When a contactor's hand control is set to off, a push rod must open the coil circuit: 24 V, 0.18 A. Design the moving conductor that closes this circuit by itself and yields to the rod.

It is fixed on a 5 mm boss by a 2.2 mm screw. From the screw's axis and the boss's top: the rod acts 20.3 mm along and, at off, holds the conductor's front at 2 mm height. The fixed contact's face is 25.1 mm along, at 4 mm height, parallel to the boss's top. The moving contact is a disc, 2 mm across and 0.6 thick. At off there must be at least 1 mm between the contacts.

A guide near the rod leaves 3.4 mm of width. A fence stands 2.5 mm to one side of the screw. The coil's lead is soldered 3.5 mm beyond the screw and must not move. One each, 200,000 a year.

One strip can be conductor, hinge and spring at once. Spring-hard phosphor bronze does all three; it is blanked along the grain, bent and silver plated.

The arm is 0.4 thick and 3 wide. Between closed and off it moves 1.04 mm at the rod, 17.8 mm from the boss's edge: 1.5 × 110,000 × 0.4 × 1.04 / 17.8² = 217 MPa. That leaves room for preload, so the arm is bent further than it sits, to press the contacts together.

The rod holds the arm at off with a rise of 5.5 degrees. Made to that shape, it would rest with the contacts 1.3 mm apart and never close the circuit. So the first bend is 11 degrees, 2 more than where the contacts touch, and the program shows the leaf free, before anything presses on it. That is 0.75 mm of preload at the disc, 22.6 mm from the boss's edge: 3 × 110,000 × 0.016 × 0.75 / 22.6³ = 0.34 N. At off the rod then bends the arm by 1.65 mm: 1.5 × 110,000 × 0.4 × 1.65 / 17.8² = 344 MPa, which spring-hard strip still bears without setting.

The foot is 5 wide, so its edge lies along the fence and it can't turn as the screw is driven. It runs on past the screw, which gives the lead a still place.

The last 4 mm are bent back 9 degrees, so that the disc meets the fixed contact flat, to within 1 degree. At off the disc, 4.8 mm beyond the rod, sinks 1.65 × (1 + 1.5 × 4.8 / 17.8) = 2.32 mm, of which 0.75 is preload. That leaves a gap of 1.57 mm, and over 1.4 at the disc's tilted edge. The bends have an inside radius of 0.8, twice the thickness, to avoid cracks.

CAD program (CadQuery, mm):

```python
"""Cutoff leaf, drawn free, as it is bent, before the rod or the fixed contact presses on it.

The origin is at the first bend, in the middle of the thickness: 3.5 mm from the
screw's axis toward the contact and 0.2 mm above the boss's top. The arm runs
toward -Y, and X is the height.
"""

from math import cos, radians, sin, tan
import cadquery as cq

PLAY = 0.2
LEAF_T = 0.4
LEAF_W = 3
LEAF_R = 0.8
LEAF_ROOT = 8
LEAF_SCREW_Y = 11.5
LEAF_L, LEAF_END, LEAF_RISE, LEAF_BACK, LEAF_FOOT = 19.4, 4, 11, 9, (8, 5)  # the contacts touch at a rise of 9 degrees
LEAF_TIP = LEAF_RISE - LEAF_BACK  # slope of the end that carries the disc
LEAF_KNEE = (LEAF_L * sin(radians(LEAF_RISE)), -LEAF_L * cos(radians(LEAF_RISE)))
LEAF_PATH = [(0, LEAF_FOOT[0]), (0, 0), LEAF_KNEE, (LEAF_KNEE[0] + LEAF_END * tan(radians(LEAF_TIP)), LEAF_KNEE[1] - LEAF_END)]
LEAF_SCREW = (2.2, 6.5, 4.2, 1.8)

# Slope of the leaf before and after each point of its path
LEAF_SLOPES = [(0, 0), (0, LEAF_RISE), (LEAF_RISE, LEAF_TIP), (LEAF_TIP, LEAF_TIP)]


def side(distance):
    """The sharp-cornered line at a distance from the leaf's path."""
    points = []
    for (x, y), (before, after) in zip(LEAF_PATH, LEAF_SLOPES):
        middle = radians((before + after) / 2)
        reach = distance / cos(radians((after - before) / 2))
        points.append((x + reach * cos(middle), y + reach * sin(middle)))
    return points


def corners(*points):
    """Selects the upright edges at two points of the outline."""
    first, second = [cq.selectors.NearestToPointSelector((x, y, 0)) for x, y in points]
    return first + second


right, left = side(LEAF_T / 2), side(-LEAF_T / 2)

# The bent strip
leaf = (
    cq.Workplane("XY")
    .polyline(right + left[::-1])
    .close()
    .extrude(LEAF_W / 2, both=True)
)
leaf = leaf.edges(corners(right[1], left[2])).fillet(LEAF_R)
leaf = leaf.edges(corners(left[1], right[2])).fillet(LEAF_R + LEAF_T)

# The wide foot
foot = cq.Workplane("XY", origin=(0, (1 + LEAF_FOOT[0]) / 2, 0)).box(
    LEAF_T, LEAF_FOOT[0] - 1, LEAF_FOOT[1]
)

# The screw hole
screw = (
    cq.Workplane("YZ", origin=(0, LEAF_SCREW_Y - LEAF_ROOT, 0))
    .circle((LEAF_SCREW[0] + PLAY) / 2)
    .extrude(LEAF_T, both=True)
)

result = leaf.union(foot).cut(screw)
```
